- Supports the side of a chain conveyor for empty pallets of 25 kg.
- Heights are from the floor. The conveyor's upright side plate has its lower edge at 406 mm; the leg stands against its outer face.
- A flat rail is welded to the leg's top and to the side plate, with its underside at 460 mm. A passing carriage can pull this rail up with 2 kN, 88 mm out from the side plate.
- Below, a 12 mm plate with an M20 thread is welded across the leg's lower end. It takes a levelling foot with an M20 spindle, 180 mm tall overall.
- A cross tube, 50 x 100 mm, meets the side that faces along the conveyor, between 137 and 237 mm.
- A 40 x 40 mm tie meets the side away from the conveyor, centred 170 mm up.
- Oil may lie on the floor. 24 a year.

The pallet weighs little, so the upward pull sizes the leg. It acts 68 mm from the leg's middle: 2,000 x 68 / 8,800 = 15 MPa in an 80 x 40 x 3 tube. A lighter tube would do for strength, but this one leaves 34 mm inside for the M20 spindle and gives the weld an 80 mm broad face.

That broad face lies against the side plate, and the two overlap over 54 mm of height. The leg is 320 mm long, from 140 to 460 mm, so its top also carries the rail. Its lower end stays clear of oil on the floor, and the spindle can rise 40 mm into it.

It is S235, sawn square at both ends with no holes, then welded and painted with the conveyor.

The part in FreeCAD (millimetres):

```python
"""Feed leg. z = 0 is its lower end, 140 mm above the floor; x runs along the conveyor."""

import FreeCAD as App
import Part
from FreeCAD import Vector

LEG = (80, 40, 3)
LEG_Z = 140
FEED_LEG_TOP = 460


def rounded_bar(w, h, radius, length):
    bar = Part.makeBox(w, h, length, Vector(-w / 2, -h / 2, 0))
    corners = [e for e in bar.Edges if abs(e.Vertexes[0].Z - e.Vertexes[1].Z) > length / 2]
    return bar.makeFillet(radius, corners)


def hollow(section, length):
    w, h, wall = section
    outside = rounded_bar(w, h, 2 * wall, length)
    inside = rounded_bar(w - 2 * wall, h - 2 * wall, wall, length)
    return outside.cut(inside)


section = LEG
length = FEED_LEG_TOP - LEG_Z

piece = hollow(section, length)

result = piece
Part.show(result)
```
